This is the fixed foot of a pan-tilt camera head on a robot's mast. It stands on a steel plate with four M8 threads on a 104 mm square and a 30 mm hole in the middle, and its hexagon bolts are turned from the side. A hollow spindle stands in it: a 20 mm spigot, 6 mm long, under a 44 mm flange with four M4 threads on a 34 mm circle. A 48 mm hub turns round the spindle from 23 mm above the plate, inside a 48 × 62 × 8 mm shaft seal that this part holds, and the turning case passes 55 mm above the plate. The head weighs 6 kg, and 80 N may push it 119 mm up. An earth lead ends in an M4 terminal. Yearly need: 100.

One body has to locate the spindle, hold the seal true to it and bolt to the mast. I mill it from a 6061 block in three set-ups, the last for the earth thread, and coat it. The well, the seal seat, the spigot's bore and the earth thread, with a 10 mm circle round it for the terminal, are masked: paint would spoil the fits and insulate the earth lead. At 100 a year that avoids casting tools, and a casting's bores would need the mill anyway.

The foot is 130 mm square and 15 mm thick, with 9 mm holes on the 104 mm square. The column above is 92 mm square. Its 14 mm corner radii leave 14 mm from each bolt's axis to the column, so a spanner fits.

A 56 mm well clears the hub, and the 62 mm seal seat is cut from the same side, so both run true. The well's 14 mm floor has a reamed 20 mm bore for the spigot and four screw holes, sunk 5 mm from below to keep the heads off the mast plate.

The column ends at 53 mm, 2 mm under the case. The earth screw's thread is in the foot's side.

The part in FreeCAD (millimetres):

```python
"""Pedestal."""

import math
import FreeCAD as App
import Part
from FreeCAD import Vector

RIGHT = Vector(1, 0, 0)
UP = Vector(0, 0, 1)
DOWN = Vector(0, 0, -1)
SIDES = (-1, 1)
PITCH = {3: 0.5, 4: 0.7, 5: 0.8, 6: 1.0, 8: 1.25}
TAP_DRILL = {3: 2.5, 4: 3.3, 5: 4.2, 6: 5.0, 8: 6.8}
CLEAR = {3: 3.4, 4: 4.5, 5: 5.5, 6: 6.6, 8: 9.0}
DRILL_POINT = 140
LEAD_IN = 0.5


def holes(at, along, d, depth):
    return [Part.makeCylinder(d / 2, depth, p, along) for p in at]


def clearance(at, along, m, depth):
    return holes(at, along, CLEAR[m], depth)


def tapped(at, along, m, depth):
    """A blind tapped hole, with its thread's depth and the drilled hole beyond it."""
    core = TAP_DRILL[m] / 2
    drilled = depth + 3 * PITCH[m]
    tip = core / math.tan(math.radians(DRILL_POINT / 2))
    thread = Part.makeCylinder(m / 2, depth, at, along)
    bore = Part.makeCylinder(core, drilled, at, along)
    point = Part.makeCone(core, 0, tip, at + along * drilled, along)
    return thread.fuse([bore, point])


def level(points, z):
    return [Vector(p[0], p[1], z) for p in points]


def grid(a, b):
    return [(i * a / 2, k * b / 2) for i in SIDES for k in SIDES]


def circle(pitch_circle, count, start=45):
    turns = [math.radians(start + 360 * k / count) for k in range(count)]
    return [(pitch_circle / 2 * math.cos(a), pitch_circle / 2 * math.sin(a)) for a in turns]


def square(side, radius, height):
    """A square block on z = 0 with rounded upright edges."""
    block = Part.makeBox(side, side, height, Vector(-side / 2, -side / 2, 0))
    upright = [e for e in block.Edges if e.BoundBox.ZLength > height / 2]
    return block.makeFillet(radius, upright)


HEAD_BOLT_PITCH = 104
FOOT_S, FOOT_T, FOOT_R = 130, 15, 12
COLUMN_S, COLUMN_H, COLUMN_R = 92, 53, 14
PAN_SEAL = (48, 62, 8)
HEAD_BEARING = (20, 32, 7)  # 6804
JOURNAL_D = HEAD_BEARING[0]
WELL_D, WELL_FLOOR = 56, 14
SPINDLE_SCREWS = circle(34, 4)

pedestal = square(FOOT_S, FOOT_R, FOOT_T).fuse(square(COLUMN_S, COLUMN_R, COLUMN_H)).removeSplitter()

top = Vector(0, 0, COLUMN_H)
seal_r = PAN_SEAL[1] / 2
tools = [
    Part.makeCylinder(WELL_D / 2, COLUMN_H - WELL_FLOOR, top, DOWN),
    Part.makeCylinder(seal_r, PAN_SEAL[2], top, DOWN),
    Part.makeCone(seal_r + LEAD_IN, seal_r, LEAD_IN, top, DOWN),
]
tools += clearance(level(grid(HEAD_BOLT_PITCH, HEAD_BOLT_PITCH), FOOT_T), DOWN, 8, FOOT_T)
tools += holes([Vector(0, 0, WELL_FLOOR)], DOWN, JOURNAL_D, WELL_FLOOR)
tools += clearance(level(SPINDLE_SCREWS, WELL_FLOOR), DOWN, 4, WELL_FLOOR)
tools += holes(level(SPINDLE_SCREWS, 0), UP, 8, 5)
tools.append(tapped(Vector(-FOOT_S / 2, 0, FOOT_T / 2), RIGHT, 4, 8))

for tool in tools:
    pedestal = pedestal.cut(tool)

result = pedestal.removeSplitter()
Part.show(result)
```
